When a thumb pushes a small water cylinder's rod askew, by up to 30°, this piece keeps the piston straight. Measure from the back of the piston's flange, which is 12.6 mm across and 1.2 mm thick, with a 4.8 mm rod rising from it. The bore is 12.8 mm, and at the outer end of the stroke it stays cylindrical for another 11.7 mm. There a fixed spring well, 9.4 to 9.7 mm across, reaches down around the rod and stops the piston with its end 1.0 mm from the flange. The spring presses the two together with 9 N. The piece works dry, behind the seal, and 240,000 are needed a year.

The flange alone bears on only 1.2 mm of bore, so an askew push would tip it. A longer solid piston would run into the spring well. The answer is a cup that passes round the well.

It is 11.6 mm long, which uses the cylindrical bore almost to its end. With the flange, the piston then bears over 12.8 mm. The rim is 12.6 mm across and runs in the bore, and the outside tapers by 0.6° toward the closed end for draft. The 1 mm wall leaves nearly 0.5 mm round the well. How freely it slides at 30° is to be tested.

The end wall is 1 mm thick, as the stop requires, with a 4.86 mm hole that centres it on the rod. It is cemented to the flange, and the stop presses on that joint instead of pulling it. The cup is injection moulded in clear ABS, without slides.

The part in FreeCAD (millimetres):

```python
"""Master guide. Axis Z: a cup that is cemented to the back of the flange and passes round the spring's well. Its rim runs in the bore"""

import math
import FreeCAD as App
import Part
from FreeCAD import Vector

DRAFT = 0.6
SLOPE = math.tan(math.radians(DRAFT))
MASTER = dict(eye=8, outer=15.4, bore=12.8, start=5, floor=6.3, end=39, port=7.3, cap=17.4, head=7.6, neck=6)
ROD_D = 4.8
PISTON_PLAY = 0.2
GUIDE_L, GUIDE_T = 11.6, 1  # with the flange, the master's guide bears over 12.8; this is meant to let the rod slide when pushed up to 30 degrees askew, which is still to be tested
PEG_PLAY = 0.06

rim, hole = (MASTER["bore"] - PISTON_PLAY) / 2, (ROD_D + PEG_PLAY) / 2
foot = rim - GUIDE_L * SLOPE
piece = Part.makeCone(foot, rim, GUIDE_L)
piece = piece.cut(Part.makeCone(foot - GUIDE_T, rim - GUIDE_T, GUIDE_L - GUIDE_T, Vector(0, 0, GUIDE_T)))
piece = piece.cut(Part.makeCylinder(hole, GUIDE_L))

result = piece
Part.show(result)
```
